In a small air-driven slide a housing and a bar move past each other, and the piston rod stays with the bar. Something has to hold the rod to the end of the slide's bar, and carry one end stop as well. A machine has six such slides, so 150 a year.

Measure from the middle of the bar's top edge, at its end face. The bar is 30 mm wide and 16 mm thick, with two M4 threads in that face, 8 mm either side and 8 mm down.

The rod's axis is 28 mm up. Its M5 thread reaches 18 mm past the bar's end, and its position must be adjustable for assembly. It pushes with 121 N and pulls with 104 N.

The stop is an M8 x 1 threaded shock absorber, 28 mm to one side and 8 mm down. It takes up to 400 N. Keep the part below 41 mm, where a cover may pass.

Both loads are small, so the shape follows the three axes: a 12 mm plate, 30 mm wide like the bar, rising to 36 mm, with an ear at the foot that reaches 36 mm to the stop's side.

At the bar's top edge the rod bends the plate with 121 N x 28 mm. Over 30 x 12 mm that is under 5 MPa.

The stop matters more, because it pulls from the side. 400 N at 28 mm levers about the far edge and puts about 0.7 kN on the nearer M4 screw, which holds it.

The rod passes through a plain 5.5 mm hole and is held between two nuts, so it finds its own line when the slide is drawn in. The M8 x 1 thread uses the full 12 mm. The M4 heads are sunk, leaving 7.5 mm under them.

The piece is milled from 6061 and anodised. The outline is one cut through the plate, with all holes in the same direction.

The part in CadQuery (millimetres):

```python
"""Anchor."""

import cadquery as cq

CLEAR = {3: 3.4, 4: 4.5, 5: 5.5, 6: 6.6, 8: 9, 10: 11, 12: 13.5, 16: 17.5}
COUNTERBORE = {3: 6, 4: 8, 5: 10, 6: 11, 8: 14}
BAR_W = 30
BAR_T = 16
BORE_Z = 28
ANCHOR_T, ANCHOR_TOP, ANCHOR_SCREWS = 12, 36, (-8, 8)
STOP_Y = -28
STOP_EAR = -36


def make_anchor():
    """Holds the rear stop, and the piston rod between two nuts, which are set with the slide drawn in."""
    half = BAR_W / 2
    return (
        cq.Workplane("YZ", origin=(-ANCHOR_T, 0, 0))
        .polyline([(STOP_EAR, -BAR_T), (half, -BAR_T), (half, ANCHOR_TOP), (-half, ANCHOR_TOP), (-half, 0), (STOP_EAR, 0)])
        .close()
        .extrude(ANCHOR_T)
        .edges("|X and >Z")
        .fillet(5)
        .edges(cq.selectors.NearestToPointSelector((-ANCHOR_T / 2, -half, 0)))
        .fillet(3.5)
        .faces("<X")
        .workplane(origin=(0, 0, -BAR_T / 2))
        .pushPoints([(y, 0) for y in ANCHOR_SCREWS])
        .cboreHole(CLEAR[4], COUNTERBORE[4], ANCHOR_T - 7.5)
        .faces(">X")
        .workplane(origin=(0, 0, BORE_Z))
        .hole(CLEAR[5])
        .faces(">X")
        .workplane(origin=(0, STOP_Y, -BAR_T / 2))
        .hole(8)
    )


result = make_anchor()
```
